- Props a drone's folding arm open, with no play, when someone leans on it.
- Datum: its own pivot, a hardened 4 mm pin; x outward, z up.
- The arm's tail is a flat 18.7 mm wide, 10 mm below the pin, sloping up outward by 6 degrees. It may sit 0.2 mm high or low.
- The tail pushes up with 1,180 N and must not force the lever open.
- It swings in a gap 19 mm wide. A wall stands 7.8 mm inboard of the pin and should stop it at 27 degrees, when the arm is free.
- A 4 mm coil spring pushes it outward at z -6.1, ending at x -2.5, with about 10 N.
- A finger trigger 7 mm wide sits on the same pin, its sole at z -3.
- Dry and dusty. 800 a year.

Play-free and yet safe under load means a shallow wedge. The foot is an arc of 10 mm radius, centred 0.9 mm inboard of the pin. Its slope is 0.9 / 10, about 5 degrees, which dry friction holds. Turning it 13 degrees either way shifts the foot by 0.9 x sin 13° = 0.2 mm, the tail's whole error.

The lever is 18.7 mm wide, so the foot bears across the full tail. A slot of 7.1 mm takes the trigger. The remaining 11.6 mm of bore carries 1,180 N at about 25 MPa.

Tempered stainless 420 resists wear at the foot. The lever is milled from bar, then tumbled and blackened. Low on its inboard side a small flat is cut, which meets the wall squarely at 27 degrees. A pocket 4.5 mm across and 2.1 mm deep keeps the spring in place.

CAD program (FreeCAD, mm):

```python
"""Lock lever."""

import math
import FreeCAD as App
import Part
from FreeCAD import Vector

PLATE_T = 2
BOX_Z = 395
BOX_INSIDE = 40
FLOOR_Z = BOX_Z + PLATE_T
CEILING_Z = FLOOR_Z + BOX_INSIDE
PIVOT_Z = 412.5
DIHEDRAL = 6
BLOCK_GAP = 19
BLOCK_HIGH = CEILING_Z - PIVOT_Z
BRIDGE_X = (-36, -25)
TONGUE_PLAY, PIVOT_LEAD_IN = 0.3, 0.3
TONGUE_W = BLOCK_GAP - TONGUE_PLAY
LEDGE_Z = 10.5
CAM_X, CAM_R, CAM_OFFSET, CAM_LEAD = -16, 10, 0.9, 13  # where it bears on the tail; its radius; its centre behind the pin; degrees of it past that line
LEVER_T, LEVER_BACK, LEVER_FRONT, LEVER_TOP = TONGUE_W, -4.6, 3.7, 3.4
LEVER_SWING = 27
DOWEL_D = 4
DOWEL_PLAY = 0.03
TRIGGER_T = 7
TRIGGER_FOOT = 3
TRIGGER_PLAY = 0.1
SPRING_L = 14
SPRING_X = -2.5
SPRING_Z = -6.1
SPRING_SEAT = 4.5


def turned(point, angle):
    """A point of a side profile, turned about the origin."""
    c, s = math.cos(math.radians(angle)), math.sin(math.radians(angle))
    return (point[0] * c - point[1] * s, point[0] * s + point[1] * c)


LEVER_AT = turned((CAM_X + CAM_OFFSET, LEDGE_Z + CAM_R), DIHEDRAL)


def bridge_at(angle):
    """The bridge's face as the lever meets it, when swung by angle."""
    face = BRIDGE_X[1] - LEVER_AT[0]
    high = BLOCK_HIGH - LEVER_AT[1]
    bridge = Part.makeBox(CAM_R, 2 * LEVER_T, high + 2 * CAM_R, Vector(face - CAM_R, -LEVER_T, -2 * CAM_R))
    return bridge.rotated(Vector(0, 0, 0), Vector(0, -1, 0), angle)


def lever_body():
    """A prop with an eccentric foot, a wedge of 5 degrees: the spring swings it over the tongue's tail until the arm is tight on its stop, and friction keeps it there."""
    centre = turned((-CAM_OFFSET, 0), DIHEDRAL)
    toe = turned((0, -CAM_R), DIHEDRAL + CAM_LEAD)
    toe = (centre[0] + toe[0], centre[1] + toe[1])
    heel = (LEVER_BACK, centre[1] - math.sqrt(CAM_R**2 - (LEVER_BACK - centre[0]) ** 2))
    bottom = (centre[0], centre[1] - CAM_R)
    corners = [toe, (LEVER_FRONT, LEVER_TOP), (LEVER_BACK, LEVER_TOP), heel]
    points = [Vector(x, -LEVER_T / 2, z) for x, z in corners]
    edges = [Part.LineSegment(a, b).toShape() for a, b in zip(points, points[1:])]
    edges.append(Part.Arc(points[-1], Vector(bottom[0], -LEVER_T / 2, bottom[1]), points[0]).toShape())
    body = Part.Face(Part.Wire(edges)).extrude(Vector(0, LEVER_T, 0))

    top = [e for e in body.Edges if abs(e.CenterOfMass.y) < 1e-4 and abs(e.CenterOfMass.z - LEVER_TOP) < 1e-4]
    body = body.makeFillet(3, top)
    tip = [e for e in body.Edges if (e.CenterOfMass - Vector(toe[0], 0, toe[1])).Length < 1e-3]
    body = body.makeFillet(0.3, tip)
    return body.cut(bridge_at(LEVER_SWING))


lever = lever_body()

slot_w = TRIGGER_T + TRIGGER_PLAY
lever = lever.cut(Part.makeBox(2 * CAM_R, slot_w, CAM_R, Vector(-CAM_R, -slot_w / 2, -TRIGGER_FOOT)))

pivot_r = (DOWEL_D + DOWEL_PLAY) / 2
lever = lever.cut(Part.makeCylinder(pivot_r, LEVER_T, Vector(0, -LEVER_T / 2, 0), Vector(0, 1, 0)))
for s in (-1, 1):
    lever = lever.cut(
        Part.makeCone(pivot_r + PIVOT_LEAD_IN, pivot_r, PIVOT_LEAD_IN, Vector(0, s * LEVER_T / 2, 0), Vector(0, -s, 0))
    )

lever = lever.cut(Part.makeCylinder(SPRING_SEAT / 2, SPRING_L, Vector(SPRING_X, 0, SPRING_Z), Vector(-1, 0, 0)))

result = lever
Part.show(result)
```
